A lift with a 60 mm stroke reports its two end positions through two inductive sensors on its fixed platform. They need a target on the moving carrier: one sensor must see it only when the lift is down, the other only when it is up. Measured from the carrier's underside with the lift down, both sensors look at a point 18 mm below. They are 16 mm wide, 14 high and 44 mm apart, and their faces should be 2 mm from the target. The carrier has two M4 threads 14 mm apart, 20 mm behind the target's middle plane. The platform's top is 25 mm below the carrier; it has a window 74 x 30 mm with corners of 10 mm radius, centred between the sensors, with one long edge 6 mm from that plane on the sensors' side. Two hundred a year.

One strip with two tabs does it. The first tab is 18 mm below the carrier and points to one side; the second is 60 mm lower and points to the other. Each sensor therefore meets its own tab at its own end of the stroke.

Inductive sensors see steel best, so it is 2 mm DC01, laser-cut, bent once and zinc-plated. The tabs are 10 mm high and reach 30 mm from the middle, over the full width of a sensor. The stem between them is 26 mm wide, which keeps it 1 mm inside the sensors' inner edges, so neither sits over the stem.

The flag reaches 83 mm down and passes through the platform's window. At 60 mm over both tabs it has at least 4 mm left all round, least at the window's rounded corners. The top is bent away from the sensors into a 28 mm foot with two 4.5 mm holes, whose play lets the fitter trim the 2 mm gap a little.

The model, in OpenSCAD:

```openscad
// Lift flag.

$fn = 96;
eps = 0.01;

CLEAR_M4 = 4.5;  // ISO 273 medium
STROKE = 60;
PLATFORM_Z = 148;
PLATFORM_THICK = 20;
PLATFORM_TOP = PLATFORM_Z + PLATFORM_THICK;
CARRIER_Z = 193;
FLAG_SCREWS = [[20, -7], [20, 7]];
FLAG_REACH = 28;
LIMIT_PITCH = 44;
LIMIT_SENSOR = [36, 16, 14];
SHEET = 2;
FLAG_SEEN = PLATFORM_TOP + LIMIT_SENSOR[2] / 2 - CARRIER_Z;

stem = 13;
tip = LIMIT_PITCH / 2 + 8;
upper = FLAG_SEEN;
lower = FLAG_SEEN - STROKE;

function arc(centre, r, from, to, steps = 24) =
    [for (i = [0 : steps]) let (a = from + (to - from) * i / steps)
        centre + r * [cos(a), sin(a)]];

// The section in x and z of the sheet, bent square with an inner radius of one thickness.
module bent_section() {
    bend = [1.5 * SHEET, -2 * SHEET];
    bottom = lower - 5 - 1;  // trimmed by the outline
    polygon(concat(
        [[-SHEET / 2, bottom]],
        arc(bend, 2 * SHEET, 180, 90),
        [[FLAG_REACH, 0], [FLAG_REACH, -SHEET]],
        arc(bend, SHEET, 90, 180),
        [[SHEET / 2, bottom]]
    ));
}

// The outline in y and z: a stem with one arm for each limit sensor.
module outline() {
    offset(r = 2) offset(delta = -2)      // outer corners
        offset(r = -1) offset(delta = 1)  // inner corners
            union() {
                // the stem's top corners stay clear above the sheet
                translate([-stem, lower - 5])
                    square([2 * stem, 5 - (lower - 5)]);
                translate([0, upper - 5])
                    square([tip, 10]);
                translate([-tip, lower - 5])
                    square([tip, 10]);
            }
}

difference() {
    intersection() {
        rotate([90, 0, 0])
            linear_extrude(2 * tip + 2, center = true)
                bent_section();
        rotate([90, 0, 90])
            linear_extrude(100, center = true)
                outline();
    }
    for (p = FLAG_SCREWS)
        translate([p[0], p[1], -SHEET - eps])
            cylinder(d = CLEAR_M4, h = SHEET + 2 * eps);
}
```
